Four of these a year go into the wheel gearboxes of a remote-controlled hospital cart, where each drives the last gear: 50 teeth, module 1.5, 20 degrees, profile shift -0.3, 13 mm wide, in acetal, on an axis 47.25 mm away. The pinion turns on a fixed, hardened 5 mm pin with 22.6 mm of free length, and is itself turned by a plastic gear 8 mm thick with a plain 9 mm bore, which sits beside the teeth. When the parking brake slips, the tooth force reaches 285 N and the torque 2.8 N·m, friction included; there is grease, but no other bearing.

With no room for a separate bearing, the pinion has to be its own. Brass C360 runs well on a hardened pin and cuts cleanly, so I turn and hob it from bar. The bore is 5.03 mm and the whole length of 22 mm bears. Both gears together push with at most about 450 N, and 450 / (5 x 22) is 4.1 MPa.

The centre distance asks for 13 teeth. So few would be undercut at the root, so they are shifted by +0.3. They are 14 mm long, 1 mm more than the gear they drive, to allow for end play. At 285 N the root sees about 44 MPa, little for brass.

A spigot 8 mm long carries the plastic gear. It is knurled and 9.08 mm across, for a press fit in the 9 mm bore, and it still has a 2 mm wall round the pin. A chamfer at its end starts the press straight.

The part in build123d (millimetres):

```python
"""Final pinion."""

import math
from build123d import *

ON = (Align.CENTER, Align.CENTER, Align.MIN)
COARSE = 1.5
FINAL_Z = 13
SHIFT, BACKLASH = 0.3, 0.08
FACE_W = 8
OUTPUT_W = 13
SPIGOT_BORE = 9
PIN_D = 5
SPIGOT_D = SPIGOT_BORE + 0.08
PIN_BORE = PIN_D + 0.03


def tip_radius(module, teeth, shift):
    return module * (teeth / 2 + 1 + shift)


def toothed(module, teeth, shift):
    """Outline of a 20 degree involute gear, with a tooth on +x."""
    pressure, involute = math.radians(20), lambda a: math.tan(a) - a
    base, tip = module * teeth / 2 * math.cos(pressure), tip_radius(module, teeth, shift)
    root = tip - 2.25 * module
    half = lambda r: (math.pi / 2 + 2 * shift * math.tan(pressure) - BACKLASH / module) / teeth + involute(pressure) - involute(math.acos(min(base / r, 1)))
    foot = max(base, root + 0.35 * module)
    flank = [(root, half(foot) + 0.25 * module / root), *[(r, half(r)) for r in (foot, (foot + tip) / 2, tip)]]
    edges, pitch = [], 2 * math.pi / teeth
    for k in range(teeth):
        spot = lambda r, a: (r * math.cos(k * pitch + a), r * math.sin(k * pitch + a))
        rise, fall = [spot(r, -a) for r, a in flank], [spot(r, a) for r, a in flank]
        edges += [Edge.make_line(*rise[:2]), Edge.make_three_point_arc(*rise[1:]), Edge.make_three_point_arc(rise[3], spot(tip, 0), fall[3]),
                  Edge.make_three_point_arc(*fall[:0:-1]), Edge.make_line(fall[1], fall[0]), Edge.make_line(fall[0], spot(root, pitch - flank[0][1]))]
    return Face(Wire(edges))


module = COARSE
teeth = FINAL_Z
width = OUTPUT_W + 1

with BuildPart() as pinion:
    extrude(toothed(module, teeth, SHIFT).moved(Pos(0, 0, FACE_W)), width)
    Cylinder(SPIGOT_D / 2, FACE_W, align=ON)
    chamfer(pinion.faces().sort_by(Axis.Z)[0].edges(), 0.4)
    Hole(PIN_BORE / 2)

result = pinion.part
```
